Design the load-carrying hook of a swivel snap hook for salt water; 2,000 a year. Datum: centre of its bowl on the swivel's axis, x to the back, z up, y across (mm).

- 4.9 kN hangs on bars up to 20; bowl at least 30 wide. A front arm, 26 wide, ties the mouth shut with about 1.4 kN.
- Arm's pin: x −14.6, z −16.8; 5.97 diameter, ends at y ±13.75; at the rear (y +13.75) a 3 long neck, 4.4 diameter, riveted to 7.
- Arm's tongue: 9 wide, 9.8 at the hub, sweeping 19.6 about the pin. Shut, arm's face x −16.5, lip's underside z 35.05 to x −13.4.
- Latch axis: from x −16.5, z 29.9, falling 19° backward. Guide 7.94, spring 7.6 ending at 34, rod 5, collar 8 stopping at 36.5.
- Above: bush bore 20, z 41.1 to 56.1; nut M18 × 1.5, z 61.5 to 71; 3 mm pin through both at z 65.5, nut height ±0.375.

Bowl, back, head and shank are one 316 investment casting, so no joint lies between the bowl and the swivel's thread. Only the shank, the head's top, ledge, slot and bores are machined.

The bowl has a radius of 16.5, and the back is 11.5 deep and 26 thick. Alone it would see about 257 MPa at 4.9 kN, reckoned at the bowl's face as a curved bar less its pockets, above 316's yield of about 205, so it relies on the arm. The ledge at z 35 leaves the lip a gap of 0.05 and is held to 0.02 from the hinge's hole.

A 10 mm slot forks the tip into two 8 mm cheeks. It ends in an arc of radius 40, as a side cutter leaves it. The rear cheek's hole steps from 6 to 4.5 for the pin's shoulder, with a countersink for the riveted head.

The latch bore is 8, then 5.2 from a depth of 34, with an 8.5 recess for the collar. The journal is 19.94. The shank's 4 mm cross hole accepts the nut's spread in height. Shallow pockets mark both sides.

The part in CadQuery (millimetres):

```python
"""Body."""

import math

import cadquery as cq

STOCK, LIP_STOCK = 0.8, 0.5  # left for machining: on the head's top; on the ledge
EDGE = 0.4  # small chamfers and rounds
BOWL_R, OUTER_R = 16.5, 28
TOP, BACK_X = 39.5, 20.5  # the head's top face, and where the back meets it
FRONT, JAW_SLOPE = -16.5, 19  # the face that the arm shuts on, and the head's underside
STEP_X, STEP_Z, STEP_R = -12.8, 35, 1  # the ledge that the arm hangs on by its lip
BODY_T = 26
BODY_EDGE, FRONT_EDGE = 2, 0.6
POCKET_DEPTH, POCKET_FLOOR = 1.5, 0.8
POCKET_CORNER, POCKET_TIP, POCKET_EDGE = 1, 1.6, 0.3
TRIANGLE_W, TRIANGLE_H, TRIANGLE_PITCH = 11.5, 12, 12
TRIANGLE_X, TRIANGLE_FOOT, TRIANGLE_TOP = 4, 26, 37
POCKET_TOP, POCKET_FOOT, INNER_RIM, OUTER_RIM = 22.8, -7.5, 2.8, 3


def polar(radius, angle):
    """The point at this radius and angle in degrees."""
    return radius * math.cos(math.radians(angle)), radius * math.sin(math.radians(angle))


TIP_R = (OUTER_R - BOWL_R) / 2
HINGE_ANGLE = 229
HINGE_X, HINGE_Z = polar(BOWL_R + TIP_R, HINGE_ANGLE)
BOSS_D = 10.6
BOSS_W = BODY_T + 1.5
SLOT_W, SLOT_R, SLOT_END = 10, 40, 5.5  # the fork's slot ends in the arc of a side cutter
PIN_HOLE = 6
NECK_HOLE = 4.5
NECK_L = 3
RIVET_D = 7
NECK_D = NECK_HOLE - 0.1
PIN_END = BOSS_W / 2
PIN_SHOULDER, SINK = PIN_END - NECK_L, (RIVET_D - NECK_D) / 2
BORE_Z, BORE_SLOPE = 29.9, 19
BORE_D, ROD_BORE, BORE_DEPTH = 8, 5.2, 34
COLLAR_AT = 36.5
RECESS_D = 8.5
TAIL_END = 53
SHANK_D, SHANK_L, SHANK_CHAMFER = 18, 33, 1
THREAD_L = 12.5
RELIEF_D, RELIEF_W, SHANK_R = 15.7, 4, 1  # rounded undercut and root
BUSH_BORE = 20
BUSH_D = 23
JOURNAL_D = BUSH_BORE - 0.06
NUT_D = 25
NUT_TURN = 20
WASHER_T = 1.5
SPOT_DEPTH = 1
LOCK_D = 3
LOCK_H = 4
LOCK_TURN = -45
LOCK_HOLE = LOCK_D + 1
DRUM_TOP = 61
WASHER_Z = DRUM_TOP - SPOT_DEPTH
NUT_Z = WASHER_Z + WASHER_T
bore_x, bore_z = polar(1, 180 - BORE_SLOPE)
BORE = cq.Plane(origin=(FRONT, 0, BORE_Z), xDir=(0, 1, 0), normal=(bore_x, 0, bore_z))  # faces out of the bore
LOCK = cq.Plane(origin=(0, 0, NUT_Z + LOCK_H), xDir=(0, 0, 1), normal=(*polar(1, NUT_TURN + LOCK_TURN), 0))


def hook_outline(workplane, inner_rim=0, outer_rim=0):
    """The C of the body, run out past the front face. Less its rims, it bounds the long pocket."""
    inner, outer = BOWL_R + inner_rim, OUTER_R - outer_rim
    throat = polar(inner, 90 - JAW_SLOPE)
    run = polar(2 * BOWL_R, 180 - JAW_SLOPE)
    jaw = (throat[0] + run[0], throat[1] + run[1])
    return (
        workplane.moveTo(*jaw)
        .lineTo(*throat)
        .threePointArc(polar(inner, (HINGE_ANGLE - 270 - JAW_SLOPE) / 2), polar(inner, HINGE_ANGLE))  # bowl
        .tangentArcPoint(polar(outer, HINGE_ANGLE), relative=False)
        .threePointArc(polar(outer, (HINGE_ANGLE + 360) / 2), (outer, 0))  # belly
        .tangentArcPoint((BACK_X - outer_rim, TOP + STOCK), relative=False)  # back
        .lineTo(jaw[0], TOP + STOCK)
        .close()
    )


def pockets():
    """Three triangles and the long pocket, on both sides of the body."""
    floor_y = POCKET_DEPTH - BODY_T / 2
    window = (
        cq.Workplane("XZ", origin=(0, floor_y, 0))
        .moveTo(FRONT, POCKET_FOOT)
        .rect(OUTER_R - FRONT, POCKET_TOP - POCKET_FOOT, centered=False)
        .extrude(2 * POCKET_DEPTH)
    )
    recess = (
        hook_outline(cq.Workplane("XZ", origin=(0, floor_y, 0)), INNER_RIM, OUTER_RIM)
        .extrude(2 * POCKET_DEPTH)
        .intersect(window)
    )
    recess = recess.edges("|Y and (<Z or >Z)").edges("not <X").fillet(POCKET_CORNER)
    recess = recess.edges("|Y").edges("<X").fillet(POCKET_TIP)
    for i, foot, height in (
        (-1, TRIANGLE_FOOT, TRIANGLE_H),
        (0, TRIANGLE_TOP, -TRIANGLE_H),
        (1, TRIANGLE_FOOT, TRIANGLE_H),
    ):
        x = TRIANGLE_X + i * TRIANGLE_PITCH
        triangle = (
            cq.Workplane("XZ", origin=(0, floor_y, 0))
            .moveTo(x - TRIANGLE_W / 2, foot)
            .lineTo(x + TRIANGLE_W / 2, foot)
            .lineTo(x, foot + height)
            .close()
            .extrude(2 * POCKET_DEPTH)
            .edges("|Y")
            .fillet(POCKET_CORNER)
        )
        recess = recess.union(triangle)
    recess = recess.faces(">Y").edges().fillet(POCKET_FLOOR)
    return recess.union(recess.mirror("XZ"))


def body_casting():
    """The body as cast, without its shank."""
    ledge = STEP_Z + LIP_STOCK
    body = hook_outline(cq.Workplane("XZ", origin=(0, BODY_T / 2, 0))).extrude(BODY_T)
    body = body.edges("|Y and >Z").edges(">X").fillet(BODY_EDGE + 0.2)
    body = body.faces("<Y or >Y").edges("not <X").fillet(BODY_EDGE)

    front = (
        cq.Workplane("XZ", origin=(0, BODY_T, 0))
        .moveTo(2 * FRONT, 0)
        .lineTo(FRONT, 0)
        .lineTo(FRONT, ledge - STEP_R)
        .tangentArcPoint((FRONT + STEP_R, ledge), relative=False)
        .lineTo(STEP_X - STEP_R, ledge)
        .tangentArcPoint((STEP_X, ledge + STEP_R), relative=False)
        .lineTo(STEP_X, 2 * TOP)
        .lineTo(2 * FRONT, 2 * TOP)
        .close()
        .extrude(2 * BODY_T)
    )
    body = body.cut(front)
    # the rim of the front face and its step
    front_box = cq.selectors.BoxSelector(
        (FRONT - 0.1, -BODY_T, 0), (STEP_X + 0.1, BODY_T, 2 * TOP), boundingbox=True
    )
    body = body.edges(front_box).edges("(not |Y) or >Z or <Z").fillet(FRONT_EDGE)

    body = body.cut(pockets())
    rims = [
        edge
        for face in body.faces("<Y or >Y").vals()
        for wire in face.innerWires()
        for edge in wire.Edges()
    ]
    body = body.newObject(rims).fillet(POCKET_EDGE)

    boss = (
        cq.Workplane("XZ", origin=(HINGE_X, 0, HINGE_Z))
        .cylinder(BOSS_W, BOSS_D / 2)
        .edges("%CIRCLE")
        .fillet(EDGE)
    )
    # the rivet's countersink
    countersink = cq.Solid.makeCone(
        RIVET_D / 2, NECK_D / 2, SINK, cq.Vector(HINGE_X, PIN_END, HINGE_Z), cq.Vector(0, -1, 0)
    )
    return body.union(boss).cut(cq.Workplane(obj=countersink))


end = TOP + SHANK_L
relief = end - THREAD_L
shoulder = relief - RELIEF_W

above = cq.Workplane("XY", origin=(0, 0, TOP)).box(4 * OUTER_R, 4 * OUTER_R, TOP, centered=(True, True, False))
shank = (
    cq.Workplane("XZ")
    .moveTo(0, STEP_Z)
    .lineTo(BUSH_D / 2, TOP)
    .lineTo(JOURNAL_D / 2 + SHANK_R, TOP)
    .tangentArcPoint((JOURNAL_D / 2, TOP + SHANK_R), relative=False)
    .lineTo(JOURNAL_D / 2, shoulder - EDGE)
    .lineTo(JOURNAL_D / 2 - EDGE, shoulder)
    .lineTo(RELIEF_D / 2 + SHANK_R, shoulder)
    .tangentArcPoint((RELIEF_D / 2, shoulder + SHANK_R), relative=False)
    .lineTo(RELIEF_D / 2, relief - SHANK_R)
    .tangentArcPoint((RELIEF_D / 2 + SHANK_R, relief), relative=False)
    .lineTo(SHANK_D / 2, relief)
    .lineTo(SHANK_D / 2, end - SHANK_CHAMFER)
    .lineTo(SHANK_D / 2 - SHANK_CHAMFER, end)
    .lineTo(0, end)
    .close()
    .revolve(360, (0, 0, 0), (0, 1, 0))
)
ledge = (
    cq.Workplane("XZ", origin=(0, BODY_T, 0))
    .moveTo(FRONT - STEP_R, STEP_Z - 2 * STEP_R)
    .lineTo(FRONT + STEP_R, STEP_Z)
    .lineTo(STEP_X - STEP_R, STEP_Z)
    .tangentArcPoint((STEP_X, STEP_Z + STEP_R), relative=False)
    .lineTo(STEP_X, TOP)
    .lineTo(FRONT - STEP_R, TOP)
    .close()
    .extrude(2 * BODY_T)
)
slot = (
    cq.Workplane("XZ", origin=(0, SLOT_W / 2, 0))
    .moveTo(SLOT_END - SLOT_R, HINGE_Z)
    .circle(SLOT_R)
    .extrude(SLOT_W)
)
body = body_casting().cut(above).union(shank).cut(ledge).cut(slot)
body = (
    body.copyWorkplane(cq.Workplane("XZ", origin=(HINGE_X, -PIN_END, HINGE_Z)))
    .pushPoints([(0, 0)])
    .cboreHole(NECK_HOLE, PIN_HOLE, PIN_END + PIN_SHOULDER, BOSS_W)
)
rod_bore = cq.Workplane(BORE).circle(ROD_BORE / 2).extrude(-TAIL_END)
# the wide bore runs out past the sloping mouth
bore = cq.Workplane(BORE).workplane(offset=-BORE_DEPTH).circle(BORE_D / 2).extrude(BORE_DEPTH + BORE_D)
recess = cq.Workplane(BORE).workplane(offset=-TAIL_END).circle(RECESS_D / 2).extrude(TAIL_END - COLLAR_AT)
lock_hole = cq.Workplane(LOCK).cylinder(NUT_D, LOCK_HOLE / 2)

result = body.cut(rod_bore).cut(bore).cut(recess).cut(lock_hole)
```
